The front of a drone's canopy needs a piece that holds the pilot's camera and two lamps and closes the opening against drizzle. Datum: bottom centre of the canopy's front face; depth is measured backward.
- Canopy: 2 mm wall with an opening 90.6 wide and 38.3 high, upper corners 9.3 mm in radius. It is lowered over this piece from above.
- Hub plate underneath: M3 screws come up at x = ±16, depth 6.
- Camera: body 14 mm across and 22 long, head 17 mm across and 9 long, at height 24. The head shouldn't stand out in front.
- Lamp lenses: 20 mm across and 13 long, at x = ±30, height 24. They stand on a circuit board whose front lies at depth 22. A 16 mm hole in the board lets the camera's body through.
- The board's M3 screws come from behind at x = ±15, height 14.5.
- Quantity: 30 a year.

Tubes, bosses and a lip all grow from one small panel, so I print it in PA12 powder. A mould could not pay at 30 a year.

The panel is 90 by 38 mm and 12 mm deep, which leaves 0.3 mm of seam to the canopy. Behind the canopy's wall a lip, 1.5 mm thick, reaches 2.5 mm past the outline and turns away rain that gets through the seam.

An 84 by 23 mm recess, 10 mm deep, takes the camera's head, which then ends 1 mm behind the front face. The 2 mm floor left there is too thin to hold anything straight, so a sleeve continues each bore behind it: 5 mm for the lenses and 6 mm for the camera. Each bore is 0.2 mm wider than what it takes, so the camera and the lenses are glued in all round: the glue holds them and keeps drizzle out of the gap.

Two posts reach back to depth 22 and carry the board, so the lenses sit on it at the right place.

All four screws go into heat-set inserts, in 4 mm holes 8 mm deep. The lower two end 4.5 mm under the recess.

CAD program (CadQuery, mm):

```python
"""Nose panel. The origin lies 126 mm behind the brief's datum, at the same height; the front faces -y, and z is up."""

import cadquery as cq

INSERT_D = 4
INSERT_LEN = 6
CANOPY_Y = 126
CANOPY_T = 2
PANEL_W, PANEL_H, PANEL_DEPTH, PANEL_R, PANEL_SCREW_X, SEAM = 90, 38, 12, 9, 16, 0.3
LAP, LAP_T = 2.5, 1.5  # a lip behind each seam of the canopy turns rain away
RECESS = (84, 23, 10)
EYE_Z = 24
LAMP_X = 30
LAMP_D = 20
LAMP_BOARD_Y = 22
LAMP_SCREW = (15, -9.5)
CAMERA_D = 14


def at_y(y):
    """The XZ plane at that y; it faces forward."""
    return cq.Workplane("XZ", origin=(0, y, 0))


PANEL_SCREWS = [(s * PANEL_SCREW_X, PANEL_DEPTH / 2 - CANOPY_Y) for s in (1, -1)]


def panel(y, depth, play=0):
    width, height = PANEL_W + 2 * play, PANEL_H + play
    return (
        at_y(y)
        .center(0, height / 2)
        .rect(width, height)
        .extrude(-depth)
        .edges("|Y and >Z")
        .fillet(PANEL_R + play)
    )


front = -CANOPY_Y
back = front + PANEL_DEPTH
lamps = [(side * LAMP_X, EYE_Z) for side in (1, -1)]
lamp_screws = [(side * LAMP_SCREW[0], EYE_Z + LAMP_SCREW[1]) for side in (1, -1)]

recess = (
    at_y(front)
    .center(0, EYE_Z)
    .rect(*RECESS[:2])
    .extrude(-RECESS[2])
    .edges("|Y")
    .fillet(8)
)

result = (
    panel(front, PANEL_DEPTH)
    .union(panel(front + CANOPY_T + SEAM, LAP_T, LAP))
    .cut(recess)
    .union(at_y(back).pushPoints(lamps).circle((LAMP_D + 3) / 2).extrude(-5))
    .cut(at_y(front).pushPoints(lamps).circle((LAMP_D + 0.2) / 2).extrude(-LAMP_BOARD_Y))
    .union(at_y(back).pushPoints(lamp_screws).circle(7 / 2).extrude(PANEL_DEPTH - LAMP_BOARD_Y))
    .cut(at_y(front + LAMP_BOARD_Y).pushPoints(lamp_screws).circle(INSERT_D / 2).extrude(INSERT_LEN + 2))
    .union(at_y(back).center(0, EYE_Z).circle((CAMERA_D + 4) / 2).extrude(-6))
    .cut(at_y(front).center(0, EYE_Z).circle((CAMERA_D + 0.2) / 2).extrude(-LAMP_BOARD_Y))
    .cut(cq.Workplane("XY").pushPoints(PANEL_SCREWS).circle(INSERT_D / 2).extrude(INSERT_LEN + 2))
)
```
